An outboard motor clamps onto a moulded polypropylene board, 34 mm deep, that is open at the back. This part closes that back.
- The board tapers from 195 mm wide at the top to 175 mm, 265 mm lower. Its upper bolt row is 122 mm below the top, the lower row 110 mm further down.
- Face 3.5 mm thick; behind it, cells 14 × 13.75 mm, centred on the bolts, between ribs 1.9 mm thick at their tips.
- Four 12 mm square tubes come through, 84 mm apart across.
- The motor's screws press above the upper bolts, each with 3 kN on a 35 mm foot.
- Thrust bends the board by 233 Nm at the upper bolts. The closed board must carry it as one piece.
- Total thickness 30 to 45 mm.
- Sun and salt water; 2,000 a year.

To make the board one box, the pad has to be joined along the ribs as well as the rim. I mould it in the same UV-stabilised polypropylene and hot-plate weld it on.

It is 4 mm thick. A screw's foot presses with 3,000 / 962 = 3.1 MPa, and over a 12 mm cell that bends the pad to about 9 MPa. As one wall of the box it carries 233 Nm over 34 mm, or 6.8 kN. Across 184 mm less the two tube sockets that is about 11 MPa.

The pad is full width where the screws press and down to 17 mm below the upper bolts. From there a 156 mm tongue runs on to the outermost ribs, 132 mm below those bolts, with 10 mm radii where it narrows.

Three hollow spigots, 11.6 mm across and 3 mm high, drop into cells and locate the pad for welding. The sockets are 12.3 mm square. All walls have draft and nothing is undercut.

The model, in CadQuery:

```python
"""Clamp pad. Hot-plate welded to the board's rim and ribs: it closes the board to a box, which bears the motor's thrust.

y = 0 at the upper bolts, 122 mm below the board's top; z = 0 on the board's back, with the spigots toward +z, into the board.
"""

from math import hypot, radians, tan
import cadquery as cq

SPAN = 110
BOARD_PITCH = 84
BOARD_HEIGHT = 265
BOARD_TOP = 122
BOARD_WIDE = 195
BOARD_NARROW = 175
BOARD_CORNER = 14
DRAFT = 1
RIB_PITCH = (BOARD_PITCH / 6, SPAN / 8)
PAD_THICK, PAD_INSET, PAD_BELOW, PAD_EDGE = 4, 1, 17, 1.5
TONGUE_WIDTH, TONGUE_LENGTH, TONGUE_ROOT = 156, 132, 10
BOARD_BOLTS = [(side * BOARD_PITCH / 2, y) for y in (0, -SPAN) for side in (-1, 1)]
SPIGOT_D, SPIGOT_BORE, SPIGOT_HEIGHT = 11.6, 7.6, 3
SPIGOTS = [(side * 5 * RIB_PITCH[0], 7 * RIB_PITCH[1]) for side in (-1, 1)] + [(0, -SPAN)]
TUBE_CORNER = 2
SOCKET = 12.3


def drawn_in(depth, angle=DRAFT):
    """How far a drafted wall leans over that depth."""
    return depth * tan(radians(angle))


def board_half_width(y, inset=0):
    """Half the board's width at that height, inside its inset side walls."""
    slope = (BOARD_WIDE - BOARD_NARROW) / 2 / BOARD_HEIGHT
    return BOARD_WIDE / 2 + slope * (y - BOARD_TOP) - inset * hypot(1, slope)


def round_bolts():
    """A drafted square socket round each of the board's bolts."""
    square = cq.Face.makePlane(SOCKET, SOCKET)
    mouth = square.fillet2D(TUBE_CORNER, square.Vertices()).outerWire()
    foot = mouth.offset2D(drawn_in(PAD_THICK), "intersection")[0].moved(cq.Location((0, 0, -PAD_THICK)))
    return (
        cq.Workplane("XY")
        .pushPoints(BOARD_BOLTS)
        .eachpoint(lambda loc: cq.Solid.makeLoft([mouth.moved(loc), foot.moved(loc)]))
    )


top = BOARD_TOP - PAD_INSET
top_x = board_half_width(top, PAD_INSET)
shoulder_x = board_half_width(-PAD_BELOW, PAD_INSET)
tongue_x = TONGUE_WIDTH / 2
right = [(tongue_x, -TONGUE_LENGTH), (tongue_x, -PAD_BELOW), (shoulder_x, -PAD_BELOW), (top_x, top)]
left = [(-x, y) for x, y in reversed(right)]

roots = cq.selectors.BoxSelector((-tongue_x - 1, -PAD_BELOW - 1, -1), (tongue_x + 1, -PAD_BELOW + 1, 1))
outline = (
    cq.Sketch()
    .polygon(right + left + right[:1])
    .vertices(">Y")
    .fillet(BOARD_CORNER - PAD_INSET)
    .reset()
    .vertices(roots)
    .fillet(TONGUE_ROOT)
    .reset()
)

spigot = (
    cq.Workplane("XZ")
    .polyline([
        (SPIGOT_BORE / 2, 0),
        (SPIGOT_D / 2, 0),
        (SPIGOT_D / 2 - drawn_in(SPIGOT_HEIGHT), SPIGOT_HEIGHT),
        (SPIGOT_BORE / 2 + drawn_in(SPIGOT_HEIGHT), SPIGOT_HEIGHT),
    ])
    .close()
    .revolve(360, (0, 0, 0), (0, 1, 0))
    .val()
)
spigots = cq.Workplane("XY").pushPoints(SPIGOTS).eachpoint(lambda loc: spigot.moved(loc))

pad = (
    cq.Workplane("XY")
    .placeSketch(outline)
    .extrude(-PAD_THICK, taper=DRAFT)
    .faces("<Z")
    .edges()
    .fillet(PAD_EDGE)
    .cut(round_bolts())
    .union(spigots)
)

result = pad
```
